This rocking jaw, 150 mm wide, grips a punch tang when a cam lifts its top with up to 4.9 kN. Heights run from the punch shoulder, sides from mid width, depths forward from the tang's front face, which is 30 mm high, has a groove from 4 to 12, and is flush with a fixed plate above. It rocks up to 2.2 degrees either way from parallel on three 10 mm radius ball heads, 16 mm wide on 12 mm shanks (0 and ±48, height 45, depth 12); a 12 mm thick lever sweeps up to 19 mm sideways from an upright 8 mm m6 pin, 24 mm long (height 65, depth 12), and stops on its face at depth 19; 8 mm return springs end at depth 5 (±24, height 38); four 7.8 mm high catch strips (height 7.8) retract to depth 8.5, on 5 mm sleeves (±20, ±60, height 7) whose 7 mm collars stop at depth 11, with 5 mm springs 10 mm either side ending at depth 13.5. Yearly: 1,500.

The plate is 17 mm thick and stands 2 mm off the fixed plate, so that it can rock. A land 2 mm high and 8 mm wide crosses the full width at height 25, above the tang's groove. Land and pin are both 20 mm from the pivots, so the cam's force arrives one to one, less friction.

Each ball head sits in a 90-degree cone and touches it on a 14.1 mm circle. The 13 mm holes leave the shanks room as the plate rocks. The lever slot is 52 × 12.5 mm. Above it the plate rises to 78 mm, which gives the pin 6.75 mm of steel; the pin hole, 7.985 mm for a press fit, runs out in the middle counterbore.

A groove 8 mm wide and 6.5 mm deep, open at both ends, guides the strips. The plate is milled from pre-hardened 42CrMo4 in three set-ups, the land is ground, and the piece is blackened.

CAD program (CadQuery, mm):

```python
"""Front plate: x runs from mid width, y up from the punch shoulder, z forward from the plate's back, which lies at depth 2."""

from math import atan2, cos, degrees, radians, sqrt
import cadquery as cq

WIDTH = 150
EDGE = 0.5  # chamfer
PLATE_T, PLATE_GAP = 17, 2
SHOULDER_Y, SHOULDER_X, SHOULDER_R = 64, 57, 12
CROWN_Y, CROWN_X = 78, 36
BEVEL_Y, BEVEL_DROP = 15, 5
BEVEL_ANGLE = degrees(atan2(BEVEL_DROP, BEVEL_Y))
CAM_Y, CAM_SLOT_L, CAM_SLOT_W = 65, 52, 12.5
LAND_Y, LAND_W, LAND_H = 25, 8, PLATE_GAP  # grips the tang above its groove, and opens 0.6 to 0.9
PIVOT_PITCH, PIVOT_Y = 48, 45
PIVOTS = [(k * PIVOT_PITCH, PIVOT_Y) for k in (-1, 0, 1)]
PIVOT_BORE_D = 19
AXIS_DEPTH = 7  # ball centres and lever pin, under the plate's face
BALL_R, PIVOT_BORE_DEPTH, PIVOT_HOLE_D = 10, 13.5, 13
CONE_APEX_DEPTH = AXIS_DEPTH + BALL_R * sqrt(2)
RETURN_Y = 38
RETURN_SPRINGS = [(k * PIVOT_PITCH, RETURN_Y) for k in (-0.5, 0.5)]
RETURN_POCKET_D = 8.5
RETURN_IN_PLATE = 3
STRIP_Y, STRIP_PITCH = 7, 40
STRIP_SCREW_X = [k * STRIP_PITCH for k in (-1.5, -0.5, 0.5, 1.5)]
STRIP_BORE_D, STRIP_BORE_DEPTH, STRIP_RIM_D = 8.5, 8, 9.6
STRIP_RIMS = [(x, (STRIP_Y - BEVEL_Y) / cos(radians(BEVEL_ANGLE))) for x in STRIP_SCREW_X]  # from the bevel's upper edge
STRIP_GROOVE_Y, STRIP_GROOVE_W, STRIP_GROOVE_DEPTH = 7.8, 8, 6.5
STRIP_SPRING_PITCH = 20
STRIP_SPRINGS = [(x + k * STRIP_SPRING_PITCH, STRIP_GROOVE_Y) for x in STRIP_SCREW_X for k in (-0.5, 0.5)]
STRIP_POCKET_D, STRIP_POCKET_DEPTH = 5.5, 5
SLEEVE_HOLE_D = 5.4
PIN_D = 8
PIN_HOLE_D = PIN_D - 0.015
HALF = WIDTH / 2
PLATE_OUTLINE = [(-HALF, 0), (HALF, 0), (HALF, SHOULDER_Y), (SHOULDER_X, SHOULDER_Y), (CROWN_X, CROWN_Y),
                 (-CROWN_X, CROWN_Y), (-SHOULDER_X, SHOULDER_Y), (-HALF, SHOULDER_Y)]

bottom = cq.Workplane("XY")
top = cq.Workplane("XY", origin=(0, 0, PLATE_T))

plate = (
    cq.Workplane("XY")
    .polyline(PLATE_OUTLINE)
    .close()
    .extrude(PLATE_T)
    .edges("|Z")
    .filter(lambda e: abs(abs(e.Center().x) - SHOULDER_X) < 0.01)
    .fillet(SHOULDER_R)
)
cam_slot = cq.Workplane("XY").center(0, CAM_Y).slot2D(CAM_SLOT_L, CAM_SLOT_W).extrude(PLATE_T)
plate = plate.cut(cam_slot).faces(">Z").edges().chamfer(EDGE)

bevel = (
    cq.Workplane("YZ")
    .polyline([(0, PLATE_T - BEVEL_DROP), (BEVEL_Y, PLATE_T), (0, PLATE_T)])
    .close()
    .extrude(HALF, both=True)
)
plate = plate.cut(bevel)

# gripping land
land = cq.Workplane("XY", origin=(0, LAND_Y, -LAND_H)).box(WIDTH, LAND_W, LAND_H, centered=(True, True, False))
plate = plate.union(land)

plate = (
    plate.copyWorkplane(top)
    .pushPoints(PIVOTS)
    .cskHole(PIVOT_BORE_D, PIVOT_BORE_D + 2 * EDGE, 90, PIVOT_BORE_DEPTH)
    .copyWorkplane(top.workplane(offset=-PIVOT_BORE_DEPTH))
    .pushPoints(PIVOTS)
    .cskHole(PIVOT_HOLE_D, 2 * (CONE_APEX_DEPTH - PIVOT_BORE_DEPTH), 90)
)

groove = cq.Workplane("XY", origin=(0, STRIP_GROOVE_Y, 0)).box(
    WIDTH, STRIP_GROOVE_W, STRIP_GROOVE_DEPTH, centered=(True, True, False)
)
plate = (
    plate.cut(groove)
    .copyWorkplane(top)
    .pushPoints([(x, STRIP_Y) for x in STRIP_SCREW_X])
    .cboreHole(SLEEVE_HOLE_D, STRIP_BORE_D, STRIP_BORE_DEPTH)
)

bevel_plane = cq.Plane(origin=(0, BEVEL_Y, PLATE_T), xDir=(1, 0, 0), normal=(0, -BEVEL_DROP, BEVEL_Y))
rim = cq.Solid.makeCone(STRIP_RIM_D / 2, 0, STRIP_RIM_D / 2, cq.Vector(0, 0, 0), cq.Vector(0, 0, -1))
rims = cq.Workplane(bevel_plane).pushPoints(STRIP_RIMS).eachpoint(lambda loc: rim.moved(loc), True)
plate = plate.cut(rims)

plate = (
    plate.copyWorkplane(bottom)
    .pushPoints(STRIP_SPRINGS)
    .circle(STRIP_POCKET_D / 2)
    .cutBlind(STRIP_GROOVE_DEPTH + STRIP_POCKET_DEPTH)
    .copyWorkplane(bottom)
    .pushPoints(RETURN_SPRINGS)
    .circle(RETURN_POCKET_D / 2)
    .cutBlind(RETURN_IN_PLATE)
)

# runs out in the middle counterbore
pin_hole = (
    cq.Workplane("XZ", origin=(0, CROWN_Y, PLATE_T - AXIS_DEPTH))
    .circle(PIN_HOLE_D / 2)
    .extrude(CROWN_Y - PIVOT_Y)
)
result = plate.cut(pin_hole)
```
